Dust and dropped screws must stay out of a table's guide and belt. This cover closes the 500 mm long guide unit from above, while the slide passes out at both sides. Heights count from the top of the end blocks, x from the middle, in mm.

- End blocks: 112 wide and 10 thick, one at each end, with M3 threads at x ±35, 5 from the end.
- Slide below: its screw heads reach −1; from x ±51 to ±58 its wings reach −7 and need 1 of clearance; from ±58 outward they rise to the table.
- Table above: its underside passes at +9.
- A 20 N touch in the middle must not press the cover onto the screw heads.
- Indoor workshop; 600 a year.

The cover spans 480 mm with only 1 mm to spare beneath it, so stiffness decides the section. A flat 3 mm plate, 112 wide, would sag about 2.6 mm under 20 N and touch the screws. With a lip 3 wide and 6 deep along each edge the section is four times as stiff: 20 x 480³ / (48 x 69,000 x 1,018) = 0.66 mm, plus 0.1 mm from its own weight.

The lips also narrow the side slots. They end at −6, just 1 mm above the slide's wings.

Such a constant section is extruded in 6063-T6 and sawn to 500 mm. The lips are notched 10.3 mm at each end so that the plate lies flat on the blocks. Countersunk M3 screws keep the top smooth under the passing table.

The part in build123d (millimetres):

```python
"""Y cover. The top of the end blocks lies at z = 151 here, and the guide unit runs from y = 55 to 555."""

from itertools import product as combinations
from build123d import *

Y = Vector(0, 1, 0)
Z = Vector(0, 0, 1)
CUT = Mode.SUBTRACT
STANDING = (Align.CENTER, Align.CENTER, Align.MIN)


def pair(half, middle=0):
    return middle - half, middle + half


def grid(*axes):
    return list(combinations(*(a if isinstance(a, tuple) else (a,) for a in axes)))


def both_sides(half):
    """A whole outline from its right half."""
    return [*half, *((-u, *rest) for u, *rest in reversed(half))]


CLEARANCE = {3: 3.4, 4: 4.5, 5: 5.5, 6: 6.6, 8: 9}
PROFILE_R = 0.5
Y_HALF = 56
Y_ENDS = (55, 555)
Y_TOP = 154
Y_BLOCK_T = 10
Y_COVER_T = 3
Y_SLOT = 138, 145
Y_COVER_SCREW_X = pair(35)
Y_END_BLOCKS = Pos(0, Y_ENDS[0], 0), Pos(0, Y_ENDS[1], 0) * Rot(0, 0, 180)


def on(place, points, z=0):
    """Points of a pattern, laid at height z of a place."""
    return [tuple((place * Pos(p[0], p[1], z)).position) for p in points]


def facing(points, out):
    return [Location(Plane(p, z_dir=out)) for p in points]


def block(xs, ys, zs, mode=Mode.ADD):
    with Locations((min(xs), min(ys), min(zs))):
        Box(*(abs(b - a) for a, b in (xs, ys, zs)), align=Align.MIN, mode=mode)


def rod(points, way, d, length, mode=Mode.ADD):
    with Locations(*facing(points, way)):
        Cylinder(d / 2, length, align=STANDING, mode=mode)


def drilled(points, out, d, depth):
    rod(points, -out, d, depth, CUT)


def lead_in(points, out, d, width):
    with Locations(*facing(points, -out)):
        Cone(d / 2 + width, d / 2, width, align=STANDING, mode=CUT)


def countersunk(points, out, m, depth):
    drilled(points, out, CLEARANCE[m], depth)
    lead_in(points, out, CLEARANCE[m], (2.24 * m - CLEARANCE[m]) / 2)  # ISO 10642


def outline(corners, radius=0):
    """A sketch through corners (u, v) or (u, v, radius)."""
    with BuildSketch() as sketch:
        with BuildLine():
            Polyline(*(c[:2] for c in corners), close=True)
        make_face()
        radii = [c[2] if len(c) > 2 else radius for c in corners]
        for r in sorted(set(radii) - {0}):
            spots = [Vector(*c[:2]) for c, own in zip(corners, radii) if own == r]
            fillet([v for v in sketch.vertices() if any((Vector(v) - s).length < 1e-4 for s in spots)], r)
    return sketch.sketch


def along_y(sketch, span, mode=Mode.ADD):
    extrude(Plane.XZ.offset(-span[0]) * sketch, span[1] - span[0], dir=Y, mode=mode)


def y_cover_section():
    inner = Y_HALF - Y_COVER_T
    return outline(both_sides([(inner, Y_TOP - Y_COVER_T, 0), (inner, Y_SLOT[1]), (Y_HALF, Y_SLOT[1]), (Y_HALF, Y_TOP, 1.5)]), PROFILE_R)


Y_COVER_SCREWS = [p for end in Y_END_BLOCKS for p in on(end, grid(Y_COVER_SCREW_X, Y_BLOCK_T / 2), Y_TOP)]

with BuildPart() as cover:
    along_y(y_cover_section(), Y_ENDS)
    for y in Y_ENDS:
        block(pair(Y_HALF), pair(Y_BLOCK_T + 0.3, y), (Y_SLOT[1], Y_TOP - Y_COVER_T), CUT)
    countersunk(Y_COVER_SCREWS, Z, 3, Y_COVER_T)

result = cover.part
```
